Pivot for the guide links of a pallet robot's lift, which works at −30 °C and thaws on the dock.

Requirements:
- It passes through two steel plates, each 12 mm thick with a 16 mm reamed hole and 17 mm between them.
- A link 15 mm wide turns on it between the plates, in a dry plastic-lined bush of 16 mm bore. No grease is allowed.
- The link carries 5 kN either way and swings about 49° with every lift.
- Over their outer faces the plates measure 41 mm nominally; welding and paint change that by up to 1 mm.
- It must go in from one side, stay in under vibration, and come out with hand tools for a change of bush.
- 240 a year.

A dry bush lasts only on a hard, smooth surface that does not rust. So the pin is turned from quenched and tempered 42CrMo4, ground to 15.95 mm and nickel plated.

Held on both sides, it sees 5,000/(2 × 200) = 12.5 MPa in shear. Bending is the larger stress: 2,500 N × 10.75 mm on 398 mm³ gives 67 MPa. A thinner pin would also raise the bush pressure, now 5,000/(16 × 15) = 21 MPa.

One end has a 22 mm head, 4 mm thick. The other has a groove for a standard 16 mm circlip, which needs only pliers and cannot unscrew. The plates' total varies by a millimetre, so the shank from head to groove is about 2 mm longer than the nominal 41 and shims under the head fill the rest. A shallow relief under the head lets the grinding wheel run out. The tip is chamfered to find the second hole.

The part in OpenSCAD (millimetres):

```openscad
// Link pin.

$fn = 96;

RUNNING = 0.05;
TOWER_Y = 201;
TOWER_T = 12;
TOWER_OUT = TOWER_Y + TOWER_T;
LUG_T = 12;
CHEEK_Y = 230;
LINK_GAP = CHEEK_Y - TOWER_OUT;
SHIM_T = 2;

LINK_GRIP = LINK_GAP + 2 * LUG_T;
d = 16;
grip = LINK_GRIP;
play = RUNNING;

// DIN 471: groove, slot
groove = 15.2;
slot = 1.1;

r = (d - play) / 2;
head = d / 2 + 3;
near = -grip - 0.2;
seat = SHIM_T;
end = near - slot - 3;

module pin() {
    rotate_extrude()
        polygon([
            [0, end],
            [r - 0.8, end],
            [r, end + 0.8],
            [r, near - slot],
            [groove / 2, near - slot],
            [groove / 2, near],
            [r, near],
            [r, seat - 1.5],
            [r - 0.4, seat - 1.5],
            [r - 0.4, seat],
            [head, seat],
            [head, seat + 3.2],
            [head - 0.8, seat + 4],
            [0, seat + 4]
        ]);
}

pin();
```
